Door hinges on a foamed refrigerator cabinet are screwed on from outside, through a 0.6 mm skin, into this part, which sits directly behind the skin and cannot be reached after foaming. Three M5 screws stand in a row at 29.5 mm pitch and reach up to 7.4 mm past the skin. The worst place is the bottom hinge: the door's 196 N hangs 43 mm ahead of the skin, and the hinge bears on the skin 10 mm below the screws. There, measured down from the screw row, the 8 mm thick end of a steel bar, to which the load must pass, spans 2.9 to 10.9 mm and touches the part's rear face 5.6 mm behind the skin's outer face. At the top hinge a folded flange lies 42 mm from the middle screw, in line with the row. Each cabinet has four, two behind hinges and two at the mirrored points on the other side, which makes 8,000 a year.

The screws need a thread that the skin cannot give: 0.6 mm is less than one 0.8 mm turn of M5. A 5 mm plate of S235 gives one diameter of thread and fills the space between the skin and the bar.

At the bottom hinge the screws together hold 196 N × 43 mm / 10 mm = 840 N, or about 280 N each.

The plate is 16 mm high. Its lower edge is then 8 mm below the screws and overlaps the bar's end by 5.1 mm, enough to weld along, while the 5 mm holes stay just above the bar. At 76 mm long it has 8.5 mm beyond each outer screw and still clears the flange at the top hinge by 4 mm, so one plate serves all four places.

It is laser cut, tapped and tumbled. S235 welds readily to bar and roof; the two plates on the bars are zinc plated after welding.

The part in build123d (millimetres):

```python
"""Tapped plate."""

from build123d import *

SHEET = 0.6
PLATE_T = 5
HINGE_PITCH = 29.5
HINGE_ROW = [Pos(k * HINGE_PITCH, 0) for k in (-1, 0, 1)]
CUT = Mode.SUBTRACT


def block(x0, x1, y0, y1, z0, z1, mode=Mode.ADD):
    with Locations((x0, y0, z0)):
        Box(x1 - x0, y1 - y0, z1 - z0, align=Align.MIN, mode=mode)


def holes(places, d, reach=12):
    with Locations(*places):
        Cylinder(d / 2, 2 * reach, mode=CUT)


with BuildPart() as p:
    block(-38, 38, -8, 8, -SHEET - PLATE_T, -SHEET)
    holes(HINGE_ROW, 5)

result = p.part
```
